The nose of our quadcopter has a wall on each side of the pilot's camera. This is the left one, 2,000 a year. It meets the ground first in many crashes.

Its inner face is x = 0, with x outward, z up from the ground and the nose at -y. It stands on a floor at z = 5 whose front edge is at y = -71.5. M2 screws come up at x = 1.8, y = -67.5 and -54, and reach in 3.5 mm. A soft plug 9.8 mm square, squeezed by 0.15 mm a side, holds the camera at (y, z) = (-66.5, 18.6). A crossbar's M2 screw passes at (-49, 27.3). An action camera mount rests on top at z = 30.5 from y = -52.8 to -31.7, and on a slope in front of that, down to (-57.8, 29.5), with an M2 screw down at x = 2.5, y = -34. It brings about 12 N in a hard landing.

A side panel lies at x = 3.6, and at x = 5 above z = 24. It is fixed by an M2 screw at (-75.3, 5.2).

A wall that hits the ground first and holds small threads needs a hard, strong metal, so it is 7075-T6, milled and anodised.

The panel allows two thicknesses, and I use both. The plate is 3.6 mm thick, which leaves 0.8 mm on each side of the M2 threads in its foot. The top beam is 5 mm thick, because it carries the action camera and takes the vertical screw with 1.5 mm of metal on each side.

The foot's threads are 4.3 mm deep for screws that reach 3.5 mm. The camera's window is 9.5 mm square with 2.5 mm corners, so the soft plug isn't cut. A second window behind it saves weight. The chin hole is threaded for the panel's screw, and the crossbar's hole is a clear 2.2 mm.

A toe hangs down in front of the floor's edge. Its inner corner has a 1.1 mm radius. With the toe's back only 0.3 mm ahead of the floor, that radius would run 0.8 mm in over the floor and hold the foot 0.35 mm off its square edge. So the toe's back is 1.3 mm ahead, at y = -72.8, and the radius ends 0.2 mm short of the floor. That leaves 1.5 mm of metal behind the chin thread. The exposed front edges above the toe are bevelled by 0.7 mm; the toe's own edges stay square.

The model, in build123d:

```python
"""Left cheek. Its inner face is x = 0."""

from build123d import *

ARM_T = 4
MIDDLE_T = 3
ARM_Z, BAY_H = 5, 20
MOTOR_Z = ARM_Z + ARM_T
DECK_Z = MOTOR_Z + MIDDLE_T
TOP_Z = DECK_Z + BAY_H
M2 = 2
M2_CLEAR = 2.2
M2_CORE, M2_RUN_OUT = 1.6, 0.8  # the tap drill, and how far it goes past a blind thread
SPACER_L = 1.5
BROW_SCREW = (14.5, -34)
LONG_POST = TOP_Z - ARM_Z
XT_FLANGE_T = 3
SHORT_POST = LONG_POST - XT_FLANGE_T
CAGE_X, CHEEK_T, BEAM_T, CHEEK_R, CHEEK_BEVEL = SHORT_POST / 2, 3.6, 5, 1.1, 0.7
SADDLE_Z, BEAM_END, BEAM_FOOT = TOP_Z - SPACER_L, -31.7, 27.4  # the beam's flat under the action camera mount
BEAM_KNEE, BROW, LIP = (-52.8, SADDLE_Z), (-76, 26), (-77.5, 6.8)
TOE_BACK = -72.8  # far enough ahead of the floor's square edge, at -71.5, for the inner corner's radius to clear it
CHEEK = [(BEAM_END, SADDLE_Z), BEAM_KNEE, BROW, LIP, (-81, 4), (-79, 2), (TOE_BACK, 2), (TOE_BACK, ARM_Z), (-50.5, ARM_Z), (-50.5, 21.5), (-44.5, 25.5), (-42, BEAM_FOOT), (BEAM_END, BEAM_FOOT)]
BEAM_STEP = [(-68.5, 31), (-64, 24.2), (-28, 24.2)]  # the lower edge of the thick top beam
CHEEK_WINDOW = [(-58.8, 11.5), (-53.8, 13.5), (-53.8, 21.5), (-58.8, 21.5)]
CAMERA_AT, CAMERA_WINDOW, CAMERA_R = (-66.5, 18.6), (9.5, 9.5), 2.5  # high enough for a camera to tilt 45 degrees over the floor
CROSSBAR_AT, CHIN_AT = (-49, 27.3), (-75.3, 5.2)
FOOT_SCREW_Y, FOOT_THREAD = (-67.5, -54), 4.3
MOUNT_REAR = -38.6
SKIRT_STEPS = 6
SKIRT_RUN = 3.2
MOUNT_NOSE = MOUNT_REAR - SKIRT_STEPS * SKIRT_RUN
SIDE_VIEW = Plane.YZ  # sketches as (y, z), extruded along +x


def outline(points, radius=0):
    """A flat shape through the points, with its corners rounded."""
    area = sum(a[0] * b[1] - b[0] * a[1] for a, b in zip(points, [*points[1:], points[0]]))
    with BuildSketch(mode=Mode.PRIVATE) as shape:
        Polygon(*(points if area > 0 else points[::-1]), align=None)
        if radius:
            fillet(shape.vertices(), radius)
    return shape.sketch


def bevel(start, end, x, up):
    """What a 90 degree chamfer mill takes off the face at x, with its point on the edge from start to end."""
    a, b = Vector(x, *start), Vector(x, *end)
    along = Plane(a, x_dir=(up, 0, 0), z_dir=(b - a).normalized())
    with BuildPart(mode=Mode.PRIVATE) as cut:
        extrude(along * outline([(-CHEEK_BEVEL, 0), (0, CHEEK_BEVEL), (0, -CHEEK_BEVEL)]), (b - a).length)
        with Locations(Plane(b, z_dir=(-up, 0, 0))):
            Cone(CHEEK_BEVEL, 0, CHEEK_BEVEL, align=(Align.CENTER, Align.CENTER, Align.MIN))
    return cut.part


def past(a, b, by):
    """The point so far beyond a, on the line from b."""
    return tuple(Vector(a) + (Vector(a) - Vector(b)).normalized() * by)[:2]


def cheek_top(y):
    return BEAM_KNEE[1] + (y - BEAM_KNEE[0]) * (BROW[1] - BEAM_KNEE[1]) / (BROW[0] - BEAM_KNEE[0])


BEVELS = [(past(BROW, LIP, 2), past(LIP, BROW, -1), x, up) for x, up in ((0, -1), (CHEEK_T, 1))] + [
    (BEAM_STEP[0], past(BEAM_STEP[1], BEAM_STEP[0], 1), BEAM_T, 1), (*[(y, cheek_top(y)) for y in (BEAM_STEP[0][0], MOUNT_NOSE - 1)], BEAM_T, 1)]

with BuildPart() as cheek:
    with BuildSketch(SIDE_VIEW):
        add(outline(CHEEK, CHEEK_R))
        add(outline(CHEEK_WINDOW, CHEEK_R), mode=Mode.SUBTRACT)
        with Locations(CAMERA_AT):
            RectangleRounded(*CAMERA_WINDOW, CAMERA_R, mode=Mode.SUBTRACT)
    extrude(amount=BEAM_T)
    with BuildSketch(SIDE_VIEW.offset(CHEEK_T)):
        add(outline([*BEAM_STEP, (BEAM_STEP[-1][0], -5), (-90, -5), (-90, BEAM_STEP[0][1])]))
    extrude(amount=BEAM_T, mode=Mode.SUBTRACT)
    add([bevel(*edge) for edge in BEVELS], mode=Mode.SUBTRACT)
    with BuildSketch(SIDE_VIEW):
        with Locations(CROSSBAR_AT):
            Circle(M2_CLEAR / 2)
        with Locations(CHIN_AT):
            Circle(M2 / 2)
    extrude(amount=BEAM_T, mode=Mode.SUBTRACT)
    with Locations((BROW_SCREW[0] - CAGE_X, BROW_SCREW[1], SADDLE_Z)):
        Hole(M2 / 2, BEAM_T)
    with Locations(*[Location((CHEEK_T / 2, y, ARM_Z), (180, 0, 0)) for y in FOOT_SCREW_Y]):
        CounterBoreHole(M2_CORE / 2, M2 / 2, FOOT_THREAD, FOOT_THREAD + M2_RUN_OUT)

result = cheek.part
```
